- Carries an elevator servo inside a drone's thin tailplane and helps to hold the skins in shape.
- All positions are aft of the leading edge and above the chord plane, in mm. The section is symmetric, chord 185 and 25 thick, with 0.8 skins.
- It sits behind a main tube 22 across, axis at 35, and ends at the rear spar's front face, at 128.
- The servo's case is 35.5 × 15, centred at 74.75 on the chord plane. It is removed downwards.
- Its lugs are 44 apart. Screw blocks behind them have 3 mm pegs, centred 4.75 up.
- The servo's lead, 2.5 across, passes through at 115.
- Peak torque of 2.4 N m puts 55 N on each lug.
- No foam webs come near it. 120 a year.

A 15 mm servo in a section 25 mm thick leaves little rib around it, and that decides the shape. The part is laser-cut from 3 mm plywood, with a hollow of 22.1 mm diameter that seats it on the tube.

The window is 36.1 mm long and open at the bottom, so the servo can be drawn out through the lower skin. Above it a bridge remains, about 4 mm high in front and 2.7 mm at the rear corner. The upper skin is bonded along the bridge and works with it. Closing the window below as well would trap the servo.

Fore and aft of the window the rib is solid, because the lugs' 55 N enters there through the screw blocks. Their pegs sit in 3.1 mm holes. A 7 mm hole lets the lead through behind the servo.

The model, in CadQuery:

```python
"""Tail servo rib.

In the tailplane x runs along the span, y aft from the leading edge and z up from the chord plane.
The rib is drawn lying flat: its own x is aft and its y up.
"""

import cadquery as cq

SIDES = (-1, 1)
GLUE = 0.07  # bond line between the rib and the skins
PLAY = 0.1  # of a tube, pin or tab in its hole
SKIN = 0.8
PLY = 3
THICK_PLY = 6
TRAILING = 1
ELEVATOR = (50, 14, 661, 265, (50, 330, 610))
HINGE_GAP = 1
REAR_SPAR_T = 6
LINK = 70
SERVO = (35.5, 15)
SERVO_AXIS = 8
SERVO_EARS = (50, 6.4, 2)
SERVO_FIX = 44
SERVO_SEAT = (7.4, 7.5, 9)
SEAT_PEG = 3
TAIL_CHORD, TAIL_THICK, TAIL_END = 185, 25, 662
TAIL_SPAR = (22, 0.8, THICK_PLY - TAIL_END, TAIL_END - THICK_PLY)
TAIL_SPAR_Y = 35
TAIL_DOWEL_Y = 115
ELEVATOR_HINGE_Y = TAIL_CHORD - ELEVATOR[0]


def foil_point(s, up, chord, thick, inset=0.0):
    """A point (aft, high) of a NACA four-digit section; s runs from 0 at the nose to 1 at the trailing edge."""
    def at(v):
        body = 5 * thick * (0.2969 * v - 0.126 * v ** 2 - 0.3516 * v ** 4 + 0.2843 * v ** 6 - 0.1036 * v ** 8) + TRAILING / 2 * v * v
        return cq.Vector(chord * v * v, up * body)
    along = (at(s + 1e-4) - at(s - 1e-4)).normalized()
    return at(s) + cq.Vector(along.y, -along.x) * (up * inset)


def foil_run(y, up, chord, thick, inset=0.0):
    """How far along its run the section's upper or lower side reaches y."""
    a, b = 0.0, 1.0
    for _ in range(24):
        middle = (a + b) / 2
        if foil_point(middle, up, chord, thick, inset).x < y:
            a = middle
        else:
            b = middle
    return a


def foil_edge(rear, up, chord, thick, inset=0.0):
    """Points along one side of the section, from the nose back to rear."""
    last = foil_run(rear, up, chord, thick, inset)
    points = [foil_point(last * k / 20, up, chord, thick, inset) for k in range(21)]
    return [(p.x, p.y) for p in points]


TAIL_RIB_END = ELEVATOR_HINGE_Y - HINGE_GAP - REAR_SPAR_T

top, low = (foil_edge(TAIL_RIB_END, up, TAIL_CHORD, TAIL_THICK, SKIN + GLUE) for up in (1, -1))
servo_middle = ELEVATOR_HINGE_Y - LINK + SERVO[0] / 2 - SERVO_AXIS
spar_seat = TAIL_SPAR_Y + 0.7 * TAIL_SPAR[0] / 2

result = (
    cq.Workplane("XY")
    .spline(top, parameters=list(range(21)))
    .lineTo(*low[-1])
    .spline(low[-2::-1], parameters=list(range(21)), includeCurrent=True)
    .close()
    .extrude(PLY)
    # A rib of the tailplane, from its seat on the spar back.
    .moveTo(spar_seat - 50, 0)
    .rect(100, 100)
    .cutThruAll()
    .moveTo(TAIL_SPAR_Y, 0)
    .circle((TAIL_SPAR[0] + PLAY) / 2)
    .cutThruAll()
    .moveTo(TAIL_DOWEL_Y, 0)
    .circle(7 / 2)
    .cutThruAll()
    # It is open on the side where the servo lifts out, and has a hole for the peg of each seat.
    .moveTo(servo_middle, -SERVO[1] / 2)
    .rect(SERVO[0] + 0.6, 2 * SERVO[1] + 0.4)
    .cutThruAll()
    .pushPoints([(servo_middle + e * SERVO_FIX / 2, (SERVO_EARS[2] + SERVO_SEAT[1]) / 2) for e in SIDES])
    .circle((SEAT_PEG + PLAY) / 2)
    .cutThruAll()
)
```
